Carries a laser receiver above the scraper of a concrete screed robot.

Datum: the step in the clamp socket on which the part stands.

- The socket has a 33.8 mm bore, 35 mm deep from its mouth to the step. An 8 mm clamp screw crosses it 18 mm above the step, from side to side.
- The lower mast, a solid 30 mm steel rod, comes up through the middle of the socket and ends 103 mm above the step, so the part stands round it. The clamp screw crosses the rod too.
- The receiver, 1.6 kg with its clamp, slides on a 33.7 mm round tube. The clamp normally grips from 546 to 576 mm above the step, and needs at least 120 mm of upward adjustment.
- People will grab it: allow 200 N sideways at the top.
- A vibrator runs nearby at 50 Hz.
- Rain, slurry and frequent sliding of the clamp.
- 200 a year.

Socket and clamp fix the outside at 33.7 mm, and the rod inside keeps the wall under 1.85 mm; length and material are left to choose. A 2 mm wall would leave a bore of 29.7 mm, too small for the rod. With 1.6 mm the bore is 30.5 mm, which clears it by 0.25 mm all round, so the tube is ordered with its inner weld bead removed, and the cross hole is deburred inside.

The clamp would scrape paint off and rust would follow, so I take polished 304 tube. With a 1.6 mm wall, 200 N at the top bends it at the socket's mouth with 140 N·m, or 113 MPa; 304 yields at about 210. With the receiver on it the tube sways at roughly 27 Hz, well below the vibrator's 50.

It is sawn to 735 mm, which lets the clamp rise by 159 mm from its normal place. The only machining is one 8.2 mm hole across the tube, 18 mm from the foot. The socket's clamp screw passes through it, so the mast can neither turn nor be pulled out when somebody uses it as a handle.

The part in OpenSCAD (millimetres):

```openscad
// Upper mast.

$fn = 96;

FITTED_8 = 8.2;  // for bolts that locate
UPPER_MAST_D = 33.7;
UPPER_MAST_L = 735;
UPPER_MAST_WALL = 1.6;
COUPLING_SCREWS = [12, 43];
COUPLING_STEP = 25;

eps = 0.01;

module tube(d, wall, length) {
    difference() {
        cylinder(d = d, h = length);
        translate([0, 0, -eps])
            cylinder(d = d - 2 * wall, h = length + 2 * eps);
    }
}

module cross_hole(z, size) {
    translate([0, 0, z])
        rotate([0, 90, 0])
            cylinder(d = size, h = 2 * UPPER_MAST_D, center = true);
}

difference() {
    tube(UPPER_MAST_D, UPPER_MAST_WALL, UPPER_MAST_L);
    cross_hole(COUPLING_SCREWS[1] - COUPLING_STEP, FITTED_8);
}
```
